- Push key for stepping a timer's setting up or down; two per unit, 400 a year.
- Datum: the panel's outer face; heights from it.
- It moves in a 20.2 x 12.2 opening in a cover plate whose face is 3 above the panel, and through a 20.8 x 12.8 hole in the panel.
- It is glued to a small switch on a board 10 below. The switch's square head is 2.4 across and ends at −2.7. The round shoulder under it is at −5.
- Travel 0.25, force 1.6 N.
- It must not rub when printed parts and switch are slightly out of place.

The opening and the switch fix most of this cap. It is printed in resin, as 400 small keys a year do not repay a mould.

It measures 19 x 11 mm, which leaves 0.6 mm all round in the cover plate. Pressed in the middle, that keeps it from rubbing as long as the sideways errors of printed parts and switch add up to less than 0.6 mm. Pressed near an edge, the key leans: the switch's button is 4.4 mm wide inside its housing and can tip through the 0.25 mm of travel. At the cover plate's face, 10 mm higher, that moves the key 0.25 / 4.4 x 10 = 0.57 mm sideways and leaves only 0.03 mm for errors, so there it can rub and misses the need. The key must shrink to 18.4 x 10.4 mm, which leaves 0.33 mm.

The cap runs from 4.5 mm below the panel to 5 mm above it. Its top stands 2 mm above the cover plate, so it is still proud when pressed. Its underside stays 0.5 mm clear of the switch's shoulder, so it seats on the square head alone.

A 2.6 mm square socket, 1.8 mm deep, fits over that head with 0.1 mm a side for glue, and stops the cap from turning. Corners have a 1.5 mm radius, and the top edge is rounded by 0.8 mm for the finger.

The model, in CadQuery:

```python
"""Wide key."""

import cadquery as cq

KEYS = {  # size, places
    "Grey key": ((11, 11), [(-57, -16.5), (-41, -16.5), (4, -5.5)]),  # pump, mode, set
    "White key": ((11, 11), [(4, -21.5)]),  # stop
    "Red key": ((11, 11), [(19.5, -21.5)]),  # start
    "Wide key": ((19, 11), [(-17, -5.5), (-17, -21.5)]),  # up, down
    "Bank key": ((15, 13), [(53, -18)]),  # one side or both
}
STANDOFF = 10

name = "Wide key"

key = (
    cq.Workplane("XY", origin=(0, 0, 5.5 - STANDOFF))
    .rect(*KEYS[name][0])
    .extrude(STANDOFF - 0.5)
    .edges("|Z")
    .fillet(1.5)
    .faces(">Z")
    .edges()
    .fillet(0.8)
)

# takes the switch's square head
head = cq.Workplane("XY", origin=(0, 0, -STANDOFF)).rect(2.6, 2.6).extrude(7.3)

result = key.cut(head)
```
